Give the deck screws of a tracked robot a thread in its hollow steel rails.

- The rail is a square tube, 50 mm with walls of 4 mm, in weldable steel. Its upper wall has a 16 mm hole at each screw.
- The deck, 4.8 mm thick, lies flat on the rail's upper face and is held by M8 screws 16 mm long.
- The deck carries a robot arm, whose overturning moment can pull one screw with 900 N. The machine shakes as it travels.
- Nothing may stand above the rail's upper face.
- At the middle screws, more than 200 mm from the rail's ends, its inside can't be reached.
- Yearly need: 80.

An M8 thread cut straight into the 4 mm wall would have about three turns, and at the middle screws a nut inside the tube could not be held. So a threaded plug is welded into the hole.

It is turned from mild steel bar, which welds to the rail. The diameter of 15.95 mm slips into the 16 mm hole and leaves 4 mm of metal round the thread, though only 1.5 mm at the upper face, inside the chamfer. The length is 16 mm, tapped right through; the screw reaches 11 mm into it, well over one diameter, and can't bottom. The plain thread alone would let the screw shake loose as the machine travels, so each deck screw is set with medium-strength thread locker.

The upper edge has a chamfer of 2.5 mm. It holds the weld, which is then dressed flush, so that the deck lies flat on the rail. The weld runs so near the first turns that its heat can distort them, so an M8 tap is run through from above after the dressing, and its oil is washed out, since the thread locker needs a clean thread. The lower edge has 1 mm to lead the plug into its hole. Inside the tube it hangs 12 mm below the wall, where the space is free.

CAD program (build123d, mm):

```python
"""Rail boss."""

from collections import namedtuple
from build123d import *

RUN = 0.05
PITCH = {2: 0.4, 2.5: 0.45, 3: 0.5, 4: 0.7, 5: 0.8, 6: 1, 8: 1.25, 12: 1.75}
DRILL_POINT = 0.3  # in diameters
RAIL_BOSS = 16
CUT = Mode.SUBTRACT
Z = Vector(0, 0, 1)
Bore = namedtuple("Bore", "at along d depth kind", defaults=["through"])  # kind: through, blind, flat, reamed, reamed blind, tapped, tapped through


def outline(points):
    """A closed sketch through (u, v) or (u, v, corner radius)."""
    with BuildSketch(mode=Mode.PRIVATE) as sketch:
        turning = sum(a[0] * b[1] - a[1] * b[0] for a, b in zip(points, [*points[1:], points[0]]))
        Polygon(*[p[:2] for p in points][:: 1 if turning > 0 else -1], align=None)
        for u, v, radius in (p for p in points if len(p) == 3):
            fillet(sketch.vertices().sort_by_distance((u, v, 0))[0], radius)
    return sketch.sketch


def turned(points, mode=Mode.ADD):
    """Revolves the section through (diameter, z) or (diameter, z, chamfer) about z."""
    spots, section = [Vector(p[0] / 2, p[1]) for p in points], []
    for k, (point, spot) in enumerate(zip(points, spots)):
        beside = (spots[k - 1], spots[(k + 1) % len(spots)])
        section += [spot + (other - spot).normalized() * point[2] for other in beside] if len(point) == 3 else [spot]
    revolve(Plane.XZ * outline([(p.X, p.Y) for p in section]), Axis.Z, mode=mode)


def drill(holes):
    """Cuts the holes. A blind thread has its core hole three pitches deeper."""
    tools = []
    for hole in holes:
        plane = Plane(hole.at, z_dir=hole.along)
        tools.append(Solid.make_cylinder(hole.d / 2, hole.depth, plane))
        if hole.kind == "blind":
            tools.append(Solid.make_cone(hole.d / 2, 0, DRILL_POINT * hole.d, plane.offset(hole.depth)))
        if hole.kind == "tapped":
            tools.append(Solid.make_cylinder((hole.d - PITCH[hole.d]) / 2, 3 * PITCH[hole.d], plane.offset(hole.depth)))
    add(tools, mode=CUT)


RAIL_BOSS_THREAD = Bore((0, 0, 0), -Z, 8, RAIL_BOSS, "tapped through")

with BuildPart() as boss:
    turned([(0, -RAIL_BOSS), (RAIL_BOSS - RUN, -RAIL_BOSS, 1), (RAIL_BOSS - RUN, 0, 2.5), (0, 0)])  # the weld fills the chamfer and is dressed flush
    drill([RAIL_BOSS_THREAD])  # tapped again from above after the dressing, and washed; the deck screw is set with medium-strength thread locker

result = boss.part
```
